We need the upper side member of a tabletop machine's base frame, 20 a year. It spans 280 mm between two 20 mm corner cubes. Each cube has a 4 mm wall with an M5 countersunk screw on the member's axis.

Measured from the front end:

- At 70 mm a 20 x 20 mm upright stands on top and a 20 mm cross rail passes underneath. One vertical M5 screw clamps all three from below.
- At 110 mm the upright's bracket is held down by an M5 screw from above.
- At 210 mm a housing rail is held the same way.

A 5 mm panel stands below, and its top edge must be held along the length. The upright brings a fore-and-aft shaking force of about 10 N, 350 mm above this member. Dry, indoors, in view.

The neighbours want M5 fixings or a groove on the top and bottom faces, so I take 20 x 20 mm T-slot profile in 6063-T6. Its upper slot takes slot nuts at 110 and 210 mm without drilling, and its 6.2 mm lower slot takes the 5 mm panel.

It is sawn to 280 mm. The 4.2 mm core is tapped M5, 15 mm deep at both ends; the corner screws need no other hole.

The only cross hole is 5.5 mm, right through at 70 mm from the front, for the upright's screw. It is narrower than the slots, so it cuts only the core and leaves the four corners, which carry the bending, whole.

The upright's moment is 10 N x 350 mm = 3.5 N m. On a second moment of about 7,300 mm⁴ that is about 5 MPa, very little for this alloy. A white powder coat finishes it.

The part in build123d (millimetres):

```python
"""Top side rail, along X. x = 0 is the middle of its length, and the front end is at x = -140."""

import math
from build123d import *

PROFILE, PROFILE_R, PROFILE_CORE = 20, 1.5, 4.2
SLOT_W, SLOT_LIP, SLOT_INNER, SLOT_DEPTH, SLOT_FLOOR = 6.2, 1.8, 11, 6, 6  # inside the slot
END_TAP = 15  # M5 in the core
SINK_D, SINK_DEPTH = 10, 8  # counterbore for an M5 button head
M5_CLEAR = 5.5
DRILL_CONE = math.tan(math.radians(90 - 118 / 2))  # height of a drill's point over its radius
HALF = PROFILE / 2
FRONT_Y, BACK_Y = -90, 230
SIDE_RAIL_L = BACK_Y - FRONT_Y - 2 * PROFILE
MID_Y = (FRONT_Y + BACK_Y) / 2
X = Vector(1, 0, 0)


def slot_outline():
    """One T-slot, open toward +y."""
    floor, lip = HALF - SLOT_DEPTH, HALF - SLOT_LIP
    right = [(SLOT_FLOOR / 2, floor), (SLOT_INNER / 2, floor + (SLOT_INNER - SLOT_FLOOR) / 2), (SLOT_INNER / 2, lip), (SLOT_W / 2, lip), (SLOT_W / 2, HALF)]
    return right + [(-u, v) for u, v in reversed(right)]


def turned(outline):
    """A solid of revolution about Z through (radius, z) corners."""
    with BuildPart() as part:
        with BuildSketch(Plane.XZ):
            Polygon(*outline, align=None)
        revolve(axis=Axis.Z)
    return part.part


length = SIDE_RAIL_L
tapped = (-1, 1)
sunk = ()
drilled = [-MID_Y]
spotted = ()

with BuildPart() as rail:
    with BuildSketch(Plane.YZ):
        RectangleRounded(PROFILE, PROFILE, PROFILE_R)
        with PolarLocations(0, 4):
            Polygon(*slot_outline(), align=None, mode=Mode.SUBTRACT)
        Circle(PROFILE_CORE / 2, mode=Mode.SUBTRACT)
    extrude(amount=length / 2, both=True)
    for end in tapped:
        with Locations(Plane(X * end * length / 2, z_dir=X * end)):
            Hole(5 / 2, END_TAP)
    for x in sunk:
        with Locations((x, 0, HALF)):
            CounterBoreHole(M5_CLEAR / 2, SINK_D / 2, SINK_DEPTH)
    for x in drilled:
        with Locations((x, 0, HALF)):
            Hole(M5_CLEAR / 2)
    for x in spotted:
        with Locations((x, 0, 0)):
            add(turned([(0, -M5_CLEAR / 2 * DRILL_CONE), (M5_CLEAR / 2, 0), (M5_CLEAR / 2, HALF), (0, HALF)]), mode=Mode.SUBTRACT)

result = rail.part
```
